Under the gear head of a sausage stuffer, a cover keeps fingers and splashes out of the gears from below and from the lower rear. Heights are from the underside of the upper cover's front lip, other positions from the rack's axis.

- It sits between two side plates 140 mm apart and 100 mm deep.
- The piston's hub, 30 mm across, rises through it on the axis.
- The upper cover's lip lies on it, with M4 threads at 47 mm to each side and 42.5 mm forward. The flat of the lip starts 48 mm forward, behind a rounded bend.
- The upper cover's rear wall ends at height 72 mm.
- M4 screws come in through the side plates, 39 mm rearward at height 14.5 mm, and need threads here.
- The gear housing starts at height 3.5 mm, and the raised piston's body stops 9.5 mm below zero.
- It carries only its own weight and knocks. 3,000 a year.

With no real load, 1 mm 304 sheet will do, laser cut and bent on a press brake. One bend makes floor and rear wall from a single piece, and the 1 mm floor fits easily between housing and piston.

The floor stops 48 mm forward of the axis, where the flat of the upper lip begins. Two 4.5 mm holes take the screws up into that lip. A 33 mm hole leaves 1.5 mm all round the piston's hub.

The rear wall ends at 71.5 mm, half a millimetre under the upper cover, so the two never fight over height. At each side it folds forward into an 18 mm tab that lies on the side plate. A 1 mm sheet would hold less than two turns of M4 thread, so each tab has a 5.4 mm hole for a clinch nut. The tabs start 3 mm above the lip's underside, clear of the floor's bend.

The model, in CadQuery:

```python
"""Lower cover. Floor and the lower part of the rear."""

import cadquery as cq

FOOT_H = 20
BASE_T = 1.5
DECK_Z = FOOT_H + BASE_T
FRAME_W, FRAME_D, FRAME_H = 140, 100, 480  # between the plates, front to back, above the deck
TOP_Z = DECK_Z + FRAME_H
COVER_T, COVER_H = 1, 112
TAB = 18
TAB_GAP = 2
CLINCH_D = 5.4
SEAM_Z = 72
SEAM = 0.5
COVER_Z = TOP_Z - COVER_H
SCREW_Y, SCREW_Z, LIP_SCREWS = 39, 404, [(-47, -42.5), (47, -42.5)]
HUB_HOLE = 33
M4_CLEAR = 4.5

bend = 2 * COVER_T  # outside radius; the inside radius is one thickness
front, rear = bend - FRAME_D / 2, FRAME_D / 2
low, high = COVER_T + TAB_GAP, SEAM_Z - SEAM

# Floor and rear, bent from one sheet
sheet = (
    cq.Workplane("YZ")
    .polyline([
        (front, -COVER_T),
        (rear, -COVER_T),
        (rear, high),
        (rear - COVER_T, high),
        (rear - COVER_T, 0),
        (front, 0),
    ])
    .close()
    .extrude(FRAME_W / 2, both=True)
)
sheet = sheet.edges(cq.selectors.NearestToPointSelector((0, rear, -COVER_T))).fillet(bend)
sheet = sheet.edges(cq.selectors.NearestToPointSelector((0, rear - COVER_T, 0))).fillet(COVER_T)

# room for the tabs and their reliefs
reliefs = (
    cq.Workplane("XY")
    .pushPoints([(-FRAME_W / 2, rear), (FRAME_W / 2, rear)])
    .box(5 * COVER_T, 2 * bend, 2 * COVER_H)
)

# Rear wall with its two tabs
inside = (
    cq.Workplane("XY", origin=(0, rear - TAB, low))
    .box(FRAME_W - 2 * COVER_T, TAB - COVER_T, high - low, centered=(True, False, False))
    .edges("|Z and >Y")
    .fillet(COVER_T)
)
wall = (
    cq.Workplane("XY", origin=(0, rear - TAB, low))
    .box(FRAME_W, TAB, high - low, centered=(True, False, False))
    .edges("|Z and >Y")
    .fillet(bend)
    .cut(inside)
)

# Holes for clinch nuts in the tabs, for the lip screws and for the hub
clinch_holes = (
    cq.Workplane("YZ", origin=(0, SCREW_Y, SCREW_Z - COVER_Z))
    .circle(CLINCH_D / 2)
    .extrude(FRAME_W, both=True)
)
floor_holes = (
    cq.Workplane("XY")
    .pushPoints(LIP_SCREWS)
    .circle(M4_CLEAR / 2)
    .extrude(2 * COVER_T, both=True)
    .moveTo(0, 0)
    .circle(HUB_HOLE / 2)
    .extrude(2 * COVER_T, both=True)
)

result = sheet.cut(reliefs).union(wall).cut(clinch_holes).cut(floor_holes)
```
